A camera probe is a stack of nylon housings between a metal foot and a metal deck. One central tie must pull the stack together. Heights start at the tie's lower seat.

- Bottom: a 10 mm thick bridge under the foot, held to the tie by an M6 × 20 screw from below.
- Top: the deck's upper face at 419 mm, with a 12.6 mm hole.
- On the deck stand a compression spring (13.6 mm bore, 31 mm free, 24 mm as set, 330 N), a 2 mm M10 washer and an M10 lock nut 11.4 mm high. The nut must start on the thread while the spring is still free.
- The nylon grows or shrinks by up to 1.5 mm against the tie; the spring follows.
- The probe is lifted by hand, so mass counts.
- Dry inside; 30 a year.

The pull is small. The spring gives 330 N and about 47 N more for each millimetre the nylon grows, so roughly 400 N at most. On an M10 thread's 58 mm² that is 7 MPa. Mass decides the material: in 6061 the rod weighs 0.14 kg, in steel it would be 0.40 kg.

It is 12 mm drawn bar, which passes the deck's hole with 0.3 mm all round and keeps the spring upright. At 459 mm long it ends just above the nut as set.

The top 28 mm is turned down and threaded M10. With the spring free, the washer's top lies at 452 mm, so the nut finds 7 mm of thread to start on and can then draw the spring down to 24 mm.

The lower end is tapped M6, 15 mm deep. The M6 × 20 screw uses 10 mm of it after passing the bridge, so it cannot bottom out before it clamps.

The model, in build123d:

```python
"""Spine. The tie rod that holds foot, sensor housing, body and cap together; its spring follows the nylon, which grows 1.5 more than it in 45 degrees."""

from build123d import *

PITCH = {2.5: 0.45, 3: 0.5, 4: 0.7, 5: 0.8, 6: 1.0, 8: 1.25, 10: 1.5, 12: 1.75, 16: 2.0}
CORE = {2.5: 2.05, 3: 2.5, 4: 3.3, 5: 4.2, 6: 5.0, 8: 6.8, 10: 8.5, 12: 10.2, 16: 14.0}  # tap drills
FEET_H = 15
SOLE_T = 6
FOOT_RING_H = 15
FOOT_HOLLOW_H = 24
FOOT_Z = FEET_H + SOLE_T + FOOT_RING_H
DECK_Z = 474
DECK_T = 5
SPINE_D = 12
SPRING_LEN = 24
SPINE_Z = FOOT_Z + FOOT_HOLLOW_H
UP = (0, 0, 1)
DOWN = (0, 0, -1)
RIGHT = (1, 0, 0)
BACK = (0, 1, 0)
UNDER = (Align.CENTER, Align.CENTER, Align.MAX)
CUT = Mode.SUBTRACT


def at(point, z=UP, x=None):
    """A place whose z axis points the given way."""
    return Plane(origin=point, z_dir=z, x_dir=x or (BACK if abs(z[0]) > 0.99 else RIGHT if abs(z[0]) < 1e-9 else UP)).location


def outline(points, plane=Plane.XY):
    """A closed polygon as a sketch."""
    turn = sum(a[0] * b[1] - a[1] * b[0] for a, b in zip(points, [*points[1:], points[0]]))
    with BuildSketch(plane) as sketch:
        Polygon(*(points if turn > 0 else points[::-1]), align=None)
    return sketch.sketch


def turned(points, mode=Mode.ADD):
    """Revolves a half section of (radius, z) about the z axis."""
    revolve(outline(points, Plane.XZ), Axis.Z, mode=mode)


def holes(places, d, depth):
    """Holes that go in along each place's -z."""
    with Locations(*places):
        Cylinder(d / 2, depth, align=UNDER, mode=CUT)


def tapped(places, size, depth):
    """Blind metric threads, drilled three pitches deeper."""
    holes(places, size, depth)
    holes(places, CORE[size], depth + 3 * PITCH[size])


SPINE_LEN = DECK_Z + DECK_T + SPRING_LEN + 16 - SPINE_Z

r = SPINE_D / 2
with BuildPart() as piece:
    turned([(0, 0), (r, 0), (r, SPINE_LEN - 29), (5, SPINE_LEN - 28), (5, SPINE_LEN - 1), (4, SPINE_LEN), (0, SPINE_LEN)])
    tapped([at((0, 0, 0), DOWN)], 6, 15)

result = piece.part
```
